Between a gantry loader's column and its sloping brace sits a pad that lets the brace come off for transport. From the pad's centre, the column offers eight M8 threads through its 8 mm wall, at 60 mm to each side and at 57 and 113 mm above and below. The column is 160 mm wide. The brace is an 80 mm square tube whose mitred end covers 80 by 155 mm in the middle of the outer face. It pushes or pulls with up to 17 kN at 59 degrees above level. The loader stands in coolant mist; 120 pads a year.

The force splits into 8.8 kN square to the column and 14.6 kN along it. Eight screws share the latter at 1.8 kN each, which tightened M8 screws hold by friction.

A flat S235 plate does the job, laser cut with its outline; no bend is needed. It is 156 x 256, just inside the column's width, and leaves 15 mm or more from hole centres to the edges. The screw heads clear the tube's sides by 13 mm, enough for the weld and a key.

At 12 mm thick, the pull bends it by about 24 MPa between tube and screws, taken over the tube's height. An M8 x 20 screw then reaches through the full 8 mm of column wall.

CAD program (build123d, mm):

```python
"""Brace pad, drawn lying on its column side: Y points up the column, and Z toward the brace."""

from functools import cache
from itertools import product as pairs
from build123d import *

UP = (0, 0, 1)
DOWN = (0, 0, -1)
RIGHT = (1, 0, 0)
LEFT = (-1, 0, 0)
REAR = (0, 1, 0)


def row(count, pitch, middle=0):
    return [middle + (k - (count - 1) / 2) * pitch for k in range(count)]


def grid(us, vs):
    return list(pairs(us, vs))


CLEAR = {3: 3.4, 4: 4.5, 5: 5.5, 6: 6.6, 8: 9, 10: 11, 16: 17.5}
PAD_W = 156
PAD_H = 256
PAD_T = 12
PAD_BOLTS = grid(row(2, 120), (-113, -57, 57, 113))


def at(x=0, y=0, z=0, up=UP, along=None):
    """A place whose z axis points `up` and whose x axis points `along`."""
    return Location(Plane((x, y, z), x_dir=along or (REAR if up in (LEFT, RIGHT) else RIGHT), z_dir=up))


def on(base, points, z=0, over=False):
    """Places at the points of a plane; `over` turns them to face the other way."""
    return [base * at(u, v, z, DOWN if over else UP) for u, v in points]


def bored(spots, d, depth):
    with Locations(*spots):
        Cylinder(d / 2, depth, align=(Align.CENTER, Align.CENTER, Align.MAX), mode=Mode.SUBTRACT)


def clearance(spots, m, depth):
    bored(spots, CLEAR[m], depth)


@cache
def make_brace_pad():
    with BuildPart() as pad:
        with BuildSketch():
            RectangleRounded(PAD_W, PAD_H, 3)
        extrude(amount=PAD_T)
        clearance(on(at(), PAD_BOLTS, PAD_T), 8, PAD_T)
    return pad.part


result = make_brace_pad()
```
